The navigation sensor of a forklift stands on a housing behind the top of its mast. Design the housing's side and rear walls. Axes: x rearward, y right, z up.

- Two uprights end at x 337, with outer faces at y ±318. The walls are welded to them.
- A mast tie lies on the side walls as far back as x 500, its underside at z 1935. Behind it comes a 5 mm roof, its top at z 1960 and its rear edge at x 661, with 25 mm corners.
- Lifting gear rises inside, out to y ±273 and back to x 445. At the top of the lift the carriage's strikers enter too, out to y ±282. The stops above them are screwed to the uprights' rear faces at z 1705 to 1769, out to y ±305.
- A sensor boom, 120 mm wide, is welded to the rear at z 1888 to 1931; its cables pass at y 0, z 1905.
- Cables enter on the right at x 580, z 1835. Both entries use grommets for 30 mm holes.
- A lamp on the left has M4 screws at x 430, z 1731 and 1841.
- Everything carried weighs about 17 kg, centred 290 mm behind the uprights.

150 a year.

Three walls in one piece make a U: 5 mm S235, laser-cut and bent twice. The 20 mm inside radius gives 25 mm outside, which matches the roof's corners. A welded box would need two seams at the most visible edges.

Strength is no issue. Seventeen kilograms at 290 mm behind the uprights and the walls' own 9.5 kg at 220 mm give 69 N m, and two cheeks 273 mm deep at the root see under 1 MPa. The thickness suits the 5 mm roof and the welds.

The cheeks are deepest at the uprights, from z 1662, and their lower edge rises in a curve to z 1788 at the rear wall. The upper edge steps: z 1935 under the tie and z 1955 under the roof.

The inner faces at y ±313 stay 40 mm clear of the rising ram heads, 31 mm clear of the strikers and 8 mm clear of the fixed stops. Grommet holes and lamp holes are cut flat, before bending. The cheeks are otherwise closed. Through even a 24 mm hole beside the rams, a finger could reach the lifting gear, which moves 45 mm behind the outer face; round holes of this size need 120 mm (ISO 13857).

The model, in build123d:

```python
"""Head shell."""

from build123d import *

SUB = Mode.SUBTRACT
CLEAR = {3: 3.4, 4: 4.5, 5: 5.5, 6: 6.6, 8: 9, 10: 11, 12: 13.5, 16: 17.5, 20: 22}  # ISO 273 medium


def plan(z=0):
    """Sketch plane (x, y) that faces up."""
    return Plane.XY.offset(z)


def side(y=0):
    """Sketch plane (x, z) that faces left."""
    return Plane.XZ.offset(-y)


def across(x=0):
    """Sketch plane (y, z) that faces rearward."""
    return Plane.YZ.offset(x)


def grid(us, vs):
    return [(u, v) for u in us for v in vs]


def pair(u, about=0):
    return (about - u, about + u)


def outline(points, plane=Plane.XY):
    """A sketch through corners (u, v) or (u, v, radius)."""
    turn = sum(a[0] * b[1] - a[1] * b[0] for a, b in zip(points, [*points[1:], points[0]]))
    with BuildSketch(plane) as sketch:
        Polygon(*[p[:2] for p in points[:: 1 if turn > 0 else -1]], align=None)
        for p in points:
            if len(p) == 3 and p[2]:
                fillet(sketch.vertices().sort_by_distance((p[0], p[1], 0))[0], p[2])
    return sketch.sketch


def beside(path, by):
    """The open path moved to its left."""
    ways = [(Vector(*b[:2]) - Vector(*a[:2])).normalized() for a, b in zip(path, path[1:])]
    lefts = [Vector(-w.Y, w.X) for w in ways]
    mitres = [(a + b) / (1 + a.dot(b)) for a, b in zip([lefts[0], *lefts], [*lefts, lefts[-1]])]
    return [(p[0] + by * m.X, p[1] + by * m.Y) for p, m in zip(path, mitres)]


def folded(path, t, radius, plane=Plane.XY):
    """The section of a sheet that lies to the left of the path, bent to an inside radius at each corner."""
    lefts = [(b[0] - a[0]) * (c[1] - b[1]) > (b[1] - a[1]) * (c[0] - b[0]) for a, b, c in zip(path, path[1:], path[2:])]
    near = [0, *[radius + t * left for left in lefts], 0]
    far = [0, *[radius + t * (not left) for left in lefts], 0]
    return outline([(*p, r) for p, r in zip(path, near)] + [(*p, r) for p, r in zip(beside(path, t), far)][::-1], plane)


def bosses(plane, spots, d, height, mode=Mode.ADD):
    """Round bosses that rise from the plane, or sink from it if the height is negative."""
    with Locations(*[plane * Pos(u, v, height / 2) for u, v in spots]):
        Cylinder(d / 2, abs(height), mode=mode)


def holes(plane, spots, d, depth):
    """Plain holes, along the plane's normal if depth is positive."""
    bosses(plane, spots, d, depth, SUB)


LARGE_GROMMET = (30, 22)
MAST_REAR, MAST_Y, MAST_Z = 337, 318, (135, 1960)
TIE_T = 25
HEAD_X, HEAD_T, HEAD_SILL = (500, 661), 5, 1788
HEAD_EDGE = [(MAST_REAR, 1662), (455, 1662, 10), (482, 1735, 40), (508, 1760, 40), (630, HEAD_SILL)]
HEAD_ENTRY, BOOM_OUTLET = (580, 1835), (22, 1905)
LAMP_AT = (405, 1786)
LAMP_SCREWS = 55


def lamp_screws():
    return grid([LAMP_AT[0] + 25], pair(LAMP_SCREWS, LAMP_AT[1]))


x0, x1 = HEAD_X
top = MAST_Z[1] - HEAD_T
with BuildPart() as shell:
    extrude(folded([(MAST_REAR, -MAST_Y), (x1, -MAST_Y), (x1, MAST_Y), (MAST_REAR, MAST_Y)], HEAD_T, 20, plan(1600)), 400)
    seen_from_the_side = [*HEAD_EDGE, (x1 + 1, HEAD_SILL), (x1 + 1, top), (x0, top), (x0, MAST_Z[1] - TIE_T), (MAST_REAR, MAST_Z[1] - TIE_T)]
    extrude(outline(seen_from_the_side, side()), MAST_Y + 1, both=True, mode=Mode.INTERSECT)
    holes(side(-MAST_Y), lamp_screws(), CLEAR[4], -HEAD_T)
    holes(across(x1), [(0, BOOM_OUTLET[1])], LARGE_GROMMET[0], -HEAD_T)
    holes(side(MAST_Y), [HEAD_ENTRY], LARGE_GROMMET[0], HEAD_T)

result = shell.part
```
